- Closes a rotary evaporator's drive head from below. Origin: hub axis (x, toward the flask) crosses tilt axis (y, toward the column); z up; millimetres.
- Upper half: meets it at z 0, with M4 threads at x ±34, y -45 and x ±44, y 103. Screws are M4 x 12, heads 8 across. The rear pair also clamps a flange between z -2 and 2.
- Half openings: 70 mm flange at x -60; turning 47 mm collar at x 66; 25 mm axle at y 117, where the upper half's opening has a radius of 15.
- Motor: 36 across, x -52 to 28, axis at y 72, z -38.4.
- Keeper screw: M5, head 8.5 across, at y 103. It is driven from below once the closed head hangs on its axle.
- Supply socket: 8 mm thread, near x -32, y 41, square to the floor.
- Wiped with ethanol; acetone may splash.
- 3,000 a year.

The motor hangs far below the joint, and it shapes the floor. Its underside lies at z -56.4. The floor falls by 9.5° toward the column, and its inside is at z -59.6 below the motor's axis, which leaves 2.9 mm under the motor.

- **Screws:** they sit in wells 10 mm wide that rise almost to the joint. M4 x 12 screws then serve all four places, although the floor lies some 67 mm below the joint at the rear. The wells widen downward so that the mould releases them.
- **Keeper:** a 10 mm hole lets the screw and its 8.5 mm head in after the head is closed.
- **Socket:** its 8.2 mm hole is square to the sloping floor, off the mould's pull, so it is drilled.
- **Axle:** the opening is 30 mm across, to meet the upper half's, and leaves 2.5 mm round the axle.

PBT-GF30 is moulded with 2.5 mm walls. It stands ethanol and splashes of acetone.

The part in CadQuery (millimetres):

```python
"""Lower shell. The origin lies on the tilt axis, 123 nearer the column than the brief's, so the hub axis is at y -123."""

from math import cos, radians, sin, tan
import cadquery as cq

DOWN = (0, 0, -1)
LEFT = (-1, 0, 0)
RIGHT = (1, 0, 0)
FORE = (0, -1, 0)
SIDES = (-1, 1)
WALL = 2.5
SHOE_LUG = (6, 14)
KEEPER_Y = -20
HUB_Y, BARREL_R, HEAD_LEFT, HEAD_RIGHT, HEAD_BACK = -123, 54, -60, (59, 66), -6
DECK_Z, BELLY_SLOPE = 50, 9.5
COLLAR_X, COLLAR_R = (56, 66), (50, 40)
FRONT_SCREWS = [(s * 34, HUB_Y - 45) for s in SIDES]
REAR_SCREWS = [(s * 44, -20) for s in SIDES]
CARRIER_R = 35
WING_T = 4
HUB_COLLAR_NECK = 23.5


def post(at, along, d, length, draft=0):
    """A round feature that narrows by its draft."""
    at, along = cq.Vector(*at), cq.Vector(*along)
    end = d / 2 - length * tan(radians(draft))
    if draft:
        return cq.Workplane(obj=cq.Solid.makeCone(d / 2, end, length, at, along))
    return cq.Workplane(obj=cq.Solid.makeCylinder(d / 2, length, at, along))


def block(y, width, depth, height, draft):
    """A rectangular feature that stands on the XY plane, centred on x = 0 and the given y."""
    return cq.Workplane("XY", origin=(0, y, 0)).rect(width, depth).extrude(height, taper=draft)


def head_form(inset):
    """The lower half of the housing, solid: a barrel round the hub and a box behind it."""
    r, slope = BARREL_R - inset, radians(BELLY_SLOPE)
    deck, nose, back = DECK_Z - inset, HUB_Y - BARREL_R - 3, HEAD_BACK - inset
    plan = (
        cq.Workplane("XY")
        .polyline([
            (HEAD_LEFT + inset, nose),
            (HEAD_RIGHT[0] - inset, nose),
            (HEAD_RIGHT[1] - inset, back),
            (HEAD_LEFT + inset, back),
        ])
        .close()
        .extrude(80, taper=1)
    )
    box = (
        cq.Workplane("YZ", origin=(-70, 0, 0))
        .polyline([(HUB_Y, 0), (0, 0), (0, deck - HUB_Y * tan(slope)), (HUB_Y, deck)])
        .close()
        .extrude(140)
        .intersect(plan)
    )
    box = (
        box.edges()
        .filter(lambda e: e.Length() > 100 and abs(e.Center().x) > 40 and e.Center().z > 1)
        .fillet(4 - inset)
    )
    collar = cq.Workplane(
        obj=cq.Solid.makeCone(
            COLLAR_R[0] - 1.4 * inset,
            COLLAR_R[1] - 1.4 * inset,
            COLLAR_X[1] - COLLAR_X[0] + 1,
            cq.Vector(COLLAR_X[0] - 1, HUB_Y, 0),
            cq.Vector(*RIGHT),
        )
    ).intersect(block(HUB_Y, 2 * (COLLAR_X[1] - inset), 140, 60, 1))
    bulge = post((61 - inset, -42, 0), RIGHT, 64 - 2 * inset, 10, 45).intersect(
        block(-42, 2 * (HEAD_RIGHT[1] + 2 - inset), 100, 60, 1)
    )
    form = post((-70, HUB_Y, 0), RIGHT, 2 * r, 140).intersect(plan)
    form = (
        form.edges()
        .filter(lambda e: abs(e.Center().x) > 40 and e.Center().z > 1)
        .fillet(5 - inset)
    )
    return form.union(box).union(collar).union(bulge).mirror("XY")


WELLS = [(*p, 0) for p in FRONT_SCREWS] + [(*p, -WING_T / 2) for p in REAR_SCREWS]

body = head_form(0)
for x, y, z in WELLS:
    body = body.cut(post((x, y, z - WALL), DOWN, 10, 75, -0.6))

room = head_form(WALL)
for well in WELLS:
    room = room.cut(post(well, DOWN, 14, 75, -0.6))
flare = 2 * 40 * tan(radians(0.6))
for x, y in FRONT_SCREWS:
    rib = (
        cq.Workplane("XY", origin=(x, y - 7, 0))
        .rect(9, 10)
        .workplane(offset=-40)
        .rect(9 + flare, 10 + flare)
        .loft()
    )
    room = room.cut(rib)

shell = body.cut(room)

# head openings
shell = (
    shell.cut(post((HEAD_LEFT - 1, HUB_Y, 0), RIGHT, 2 * CARRIER_R + 0.6, 8))
    .cut(post((COLLAR_X[1] + 1, HUB_Y, 0), LEFT, 2 * HUB_COLLAR_NECK + 2, 8))
    .cut(post((0, HEAD_BACK + 1, 0), FORE, 2 * SHOE_LUG[1] + 2, 6))
)
shell = shell.cut(post((0, KEEPER_Y, -55), DOWN, 10.5, 20, 1))  # lets in the keeper screw
for well in WELLS:
    shell = shell.cut(post(well, DOWN, 4.5, WALL))

# jack hole, square to the belly
belly = radians(BELLY_SLOPE)
jack = (-32, HUB_Y + 42 * cos(belly), -DECK_Z - 42 * sin(belly))
shell = shell.cut(post(jack, (0, sin(belly), cos(belly)), 8.2, 4))

result = shell
```
